The front of a quadcopter's video pod floats on two rubber dampers, and this bracket carries them above the bottom plate. With x to the left, y aft and z up from the plate's top at the craft's centre, the dampers' middles are at (±5.6, -45.5, 41.5), their axes lean so that the pod points 15 degrees up, and each is 7 mm high with a 4.5 mm neck for a 2 mm wall; M3 screws from above enter the plate at (±15, -34). A bridge 5 mm high fills the plate ahead of y = -38, the arms, as high, begin at x = ±19, the side frames on top of them at x = ±18.5, two screw heads 5.5 mm wide stand at (±8.7, -27.3), a receiver 11 mm wide lies in the middle, and a standard M2 x 20 standoff may be used; the dampers pull with 4 N together in flight, and 600 brackets are needed a year.

The dampers sit 11.5 mm ahead of the screws, because the bridge blocks the plate below them. I therefore use two leaning side skirts with a damper seat across the top, and leave the middle open for the receiver. At 600 a year this open shape is printed in ASA; a mould would need side cores. It is printed standing on the seat, with the skirts rising.

The seat is 2 mm thick, as the dampers' necks ask, and its 4.5 mm holes are countersunk so that the rubber heads pull through. A lip along its front edge stiffens it.

Each skirt is 1.8 mm thick and is doubled to 3.6 mm near its foot, where the bending is greatest. A bar and the M2 standoff across the skirts stop them spreading. The feet are 7 mm long and 8 mm high. They end 0.5 mm behind the bridge, 0.5 mm ahead of the two screw heads, 1 mm short of the arms and 0.5 mm short of the side frames above these.

CAD program (build123d, mm):

```python
"""Nose bracket. Stands on the bottom plate and carries the front dampers.

The origin is midway between the dampers' middles, with z along their axes, so the plate lies tilted by POD_PITCH.
POD places the bracket in the craft's axes, whose z = 0 is ARM_T above the plate's top.
"""

from build123d import *

M2_CLEAR = 2.2
M3_CLEAR = 3.2
LEAD_IN = 0.4
PRINT_PLAY = 0.3
ARM_T = 5
NOSE_SCREW_X, NOSE_SCREW_Y = 15, -34
POD_Y, POD_Z, POD_PITCH = -45.5, 36.5, 15
CAMERA_W = 20
POD_HALF = (CAMERA_W + PRINT_PLAY) / 2
DAMPER_H = 7
DAMPER_NECK = 4.5
DAMPER_GRIP = 2
FRONT_DAMPER_X = 5.6
NOSE_WALL, NOSE_FRONT, NOSE_BACK, NOSE_LIP = 1.8, -6.5, 8.5, -9
NOSE_SKIRT = [(NOSE_FRONT, -DAMPER_H / 2), (NOSE_FRONT, NOSE_LIP), (8, -21.5), (17.2, -31.6), (23.3, -30), (16, -13.5), (NOSE_BACK, -DAMPER_H / 2)]
NOSE_HEEL = -26  # below this each skirt is doubled inside, where it meets its foot
NOSE_WINDOW = [(-1.5, -10.5), (6.5, -17.3), (3.5, -8.5)]
NOSE_BAR = [(5.7, -19.5), (8, -21.5), (9.5, -19.7), (7.2, -17.7)]
NOSE_TIE, NOSE_FOOT_H, NOSE_FOOT_L, NOSE_FOOT_X = (13, -23), 8, 7, 18
POD = Pos(0, POD_Y, POD_Z) * Rot(-POD_PITCH, 0, 0)


def outline(points, radius=0):
    """A closed polygon with all corners rounded."""
    with BuildSketch(mode=Mode.PRIVATE) as shape:
        Polygon(*points, align=None)
        if radius:
            fillet(shape.vertices(), radius)
    return shape.sketch


top = -DAMPER_H / 2
with BuildPart() as bracket:
    with BuildSketch(Plane.YZ.offset(POD_HALF)):
        Polygon(*NOSE_SKIRT, align=None)
        add(outline(NOSE_WINDOW, 0.5), mode=Mode.SUBTRACT)
        with Locations(NOSE_TIE):
            Circle(M2_CLEAR / 2, mode=Mode.SUBTRACT)
    extrude(amount=NOSE_WALL)
    with BuildSketch(Plane.YZ.offset(POD_HALF)):
        Polygon(*NOSE_SKIRT, align=None)
        with Locations((0, NOSE_HEEL)):
            Rectangle(100, 100, align=(Align.CENTER, Align.MAX), mode=Mode.INTERSECT)
    extrude(amount=-NOSE_WALL)
    with BuildSketch(Plane(POD.inverse() * Pos(0, NOSE_SCREW_Y, -ARM_T))):
        with Locations((POD_HALF - NOSE_WALL, 0)):
            RectangleRounded(NOSE_FOOT_X - POD_HALF + NOSE_WALL, NOSE_FOOT_L, 1, align=(Align.MIN, Align.CENTER))
        with Locations((NOSE_SCREW_X, 0)):
            Circle(M3_CLEAR / 2, mode=Mode.SUBTRACT)
    extrude(amount=NOSE_FOOT_H)
    mirror(about=Plane.YZ)
    with BuildSketch(Plane.YZ):
        with Locations((NOSE_FRONT, top)):
            Rectangle(NOSE_BACK - NOSE_FRONT, DAMPER_GRIP, align=(Align.MIN, Align.MAX))
            Rectangle(NOSE_WALL, top - NOSE_LIP, align=(Align.MIN, Align.MAX))
        Polygon(*NOSE_BAR, align=None)
    extrude(amount=POD_HALF, both=True)
    with Locations((FRONT_DAMPER_X, 0, top), (-FRONT_DAMPER_X, 0, top)):
        CounterSinkHole(DAMPER_NECK / 2, DAMPER_NECK / 2 + LEAD_IN, DAMPER_GRIP, 90)

result = bracket.part
```
